This block joins a drive wheel's fixed axle to its sprung guides. The datum is the axle's centreline where it crosses the guides' plane: x outboard, y forward, z up.

- Guides: 16 mm posts at y = ±50, each in a ball bushing 28 outside and 70 long, starting at z = 27.5.
- Springs, 36 outside, round the posts: seat at z = 64.5, 71 N each at most.
- Rubber stops, 28 outside, meet it from below at z = 24.5 at the end of its travel.
- Axle: 16 round, with a flat 6.5 below centre. An 8 mm plate with 6.6 holes, 20 (x) by 34 (y) apart, presses up on the flat.
- The chassis plate has a notch 58 long in y; its top is at z = 7.5 at rest. Travel is 12 each way.
- The wheel's cover turns 23 outboard.

The wheel bears up to 314 N, 62 outboard, with 12 N m of torque. Make 2,000 a year, for damp indoor floors.

The bushings must stay parallel, so both seats and the axle's saddle belong in one piece. I saw it from 6061-T6 bar and mill it; 2,000 a year of so plain a shape needs no casting tool.

The upper part is 40 × 140 × 40 mm. That leaves 6 mm of metal round each 28 mm seat, carries the whole spring, and stays 3 mm from the turning cover. Each seat holds 37 mm of the bushing for bonding, above a 3 mm floor that sets its height. A 17.5 mm hole lets the post through.

A leg 52 mm long reaches down through the notch, 3 mm clear at each end. The axle lies in a round-topped saddle 16 mm wide. The leg's face ends 5.5 mm below the axle's centre, while the flat is at 6.5. The clamp plate therefore stops 1 mm short of the leg, and all its force goes into the flat. Four blind M6 threads, 16 mm deep, draw it up.

The model, in CadQuery:

```python
"""Carrier. Slides on two guide posts; z = 0 is the face that the clamp plate is drawn toward."""

import cadquery as cq

POST_THREAD = 16
TYRE_D = 165
AXLE_Z = TYRE_D / 2
AXLE_D = 16
GUIDE_Y = 50
BUSH_D = 28
BUSH_FLOOR = 3
BUSH_CLEAR = 17.5
CARRIER = (40, 140, 70)
CARRIER_Z = 77
CARRIER_LEG = (52, 30)
CLAMP_HOLES = (20, 34)

STANDING = (True, True, False)

width, length, height = CARRIER
leg, step = CARRIER_LEG

axle_slot = (
    cq.Workplane("YZ")
    .slot2D(2 * (AXLE_Z - CARRIER_Z) + AXLE_D, AXLE_D, 90)
    .extrude(width, both=True)
)

carrier = (
    cq.Workplane("XY", origin=(0, 0, step))
    .box(width, length, height - step, centered=STANDING)
    .union(cq.Workplane("XY").box(width, leg, height, centered=STANDING))
    .faces(">Z")
    .workplane(origin=(0, 0, height))
    .pushPoints([(0, GUIDE_Y), (0, -GUIDE_Y)])
    .cboreHole(BUSH_CLEAR, BUSH_D, height - step - BUSH_FLOOR)
    .faces(">Z")
    .edges("%CIRCLE")
    .chamfer(0.5)
    .faces("<Z")
    .workplane(origin=(0, 0, 0))
    .rarray(*CLAMP_HOLES, 2, 2)
    .cboreHole(5, 6, POST_THREAD, depth=POST_THREAD + 3)
    .cut(axle_slot)
)

result = carrier
```
